The fork of an underwater camera head has a cheek on each side that must be closed watertight against 0.5 bar from within; one design should serve both, 600 pieces a year. From the tilt axis, x forward, the cheek's flat face runs from x = -77 to 29 mm and 28 mm up and down, with corners of 2 mm behind and 9 mm in front. It has M2.5 threads at x = -70, -26.5 and 17, 24 mm above and below the axis. On one side gears stand out of the face: 33 mm across and 3.7 high on the axis, 25 across and 3.9 high at x = -28, 11 across and 3.7 high at x = -45. A screw head on the axis, 14 across, stands 4.5 high. On the other side leads rise 3.8 mm, and the cheek is open from x = -66 to -39, 17.5 mm up and down.

One pocket has to clear gears on one side and leads on the other. I make the cover symmetrical about its long axis, so that the same piece fits left and right. It is milled from 6061 and anodised, 6 mm thick on the cheek's own outline.

The pocket runs from x = -68 to 17.5 and is 35 mm high and 4.1 deep, which leaves 0.2 mm over the tallest gear. Only the screw head needs more, so a round recess of 17 mm goes to 5 mm there. The pocket's floor is 1.9 mm thick, and 1 mm in the recess. Even if all of it were 1 mm, it would see 0.5 × 0.05 MPa × 35² / 1² = 31 MPa.

A groove 2 mm wide and 1.15 deep follows the pocket for a 1.5 mm O-ring, inside all six screws, so no screw hole needs a seal. The screw heads lie sunk by 2.5 mm. The outer edges are bevelled, the front one by 5.5 mm.

The model, in FreeCAD:

```python
"""Fork cover, lying on the face that meets the cheek: x forward from the tilt axis, y up and down the cheek, z outward."""

import FreeCAD as App
import Part
from FreeCAD import Vector

CLEAR = {1.6: 1.8, 2: 2.4, 2.5: 2.9, 3: 3.4, 4: 4.5, 5: 5.5, 6: 6.6}
GROOVE_W = 2.0
GROOVE_DEPTH = 1.15
EDGE = 0.6  # bevel on the outer edges
NECK = 8
TILT_X = 85  # less NECK, the cheek's reach behind the tilt axis
FORK_BACK = NECK - TILT_X
FORK_FRONT = 29
FORK_Z = 28
FORK_R = 9
CHEEK_T, CHEEK_BEVEL = 6, 5.5
CHEEK_SCREWS = [(x, z) for x in (-70, -26.5, 17) for z in (-24, 24)]
CHEEK_ROOM, CHEEK_DEPTH, CHEEK_SEAL, CHEEK_RECESS = (-68, 17.5, -17.5, 17.5, 8), 4.1, 2.2, (17, 5)


def upright_edges(part, x, height):
    """The upright edges at that x of a block standing on z = 0."""
    return [e for e in part.Edges
            if abs(e.CenterOfMass.x - x) < 1e-3 and abs(e.CenterOfMass.z - height / 2) < 1e-3]


def panel(sizes, depth, grow=0):
    """A block on a rounded rectangle (from, to, from, to, radius), grown all round."""
    u0, u1, v0, v1, r = sizes
    u0, u1, v0, v1, r = u0 - grow, u1 + grow, v0 - grow, v1 + grow, r + grow
    block = Part.makeBox(u1 - u0, v1 - v0, depth, Vector(u0, v0, 0))
    return block.makeFillet(r, upright_edges(block, u0, depth) + upright_edges(block, u1, depth))


def groove(sizes, depth, grow=0):
    return panel(sizes, depth, grow + GROOVE_W / 2).cut(panel(sizes, depth, grow - GROOVE_W / 2))


def sink(part, rows, way, points):
    """Cuts a hole of rows (diameter, depth) at each point of a face that looks along way."""
    for p in points:
        for d, depth in rows:
            part = part.cut(Part.makeCylinder(d / 2, depth, Vector(*p), -way))
    return part


def fork_blank():
    blank = Part.makeBox(FORK_FRONT - FORK_BACK, 2 * FORK_Z, CHEEK_T, Vector(FORK_BACK, -FORK_Z, 0))
    blank = blank.makeFillet(2, upright_edges(blank, FORK_BACK, CHEEK_T))
    return blank.makeFillet(FORK_R, upright_edges(blank, FORK_FRONT, CHEEK_T))


cover = fork_blank()
cover = cover.makeChamfer(EDGE, [e for e in cover.Edges if e.CenterOfMass.z > CHEEK_T - 1e-3])

bevel = Part.Face(Part.makePolygon([
    Vector(FORK_FRONT - CHEEK_BEVEL, -FORK_Z, CHEEK_T),
    Vector(FORK_FRONT, -FORK_Z, CHEEK_T),
    Vector(FORK_FRONT, -FORK_Z, CHEEK_T - CHEEK_BEVEL),
    Vector(FORK_FRONT - CHEEK_BEVEL, -FORK_Z, CHEEK_T),
]))
cover = cover.cut(bevel.extrude(Vector(0, 2 * FORK_Z, 0)))

cover = cover.cut(panel(CHEEK_ROOM, CHEEK_DEPTH))
cover = sink(cover, [CHEEK_RECESS], Vector(0, 0, -1), [(0, 0, 0)])
cover = cover.cut(groove(CHEEK_ROOM, GROOVE_DEPTH, CHEEK_SEAL))
cover = sink(cover, [(5.2, 2.5), (CLEAR[2.5], CHEEK_T)], Vector(0, 0, 1), [(x, y, CHEEK_T) for x, y in CHEEK_SCREWS])

result = cover
Part.show(result)
```
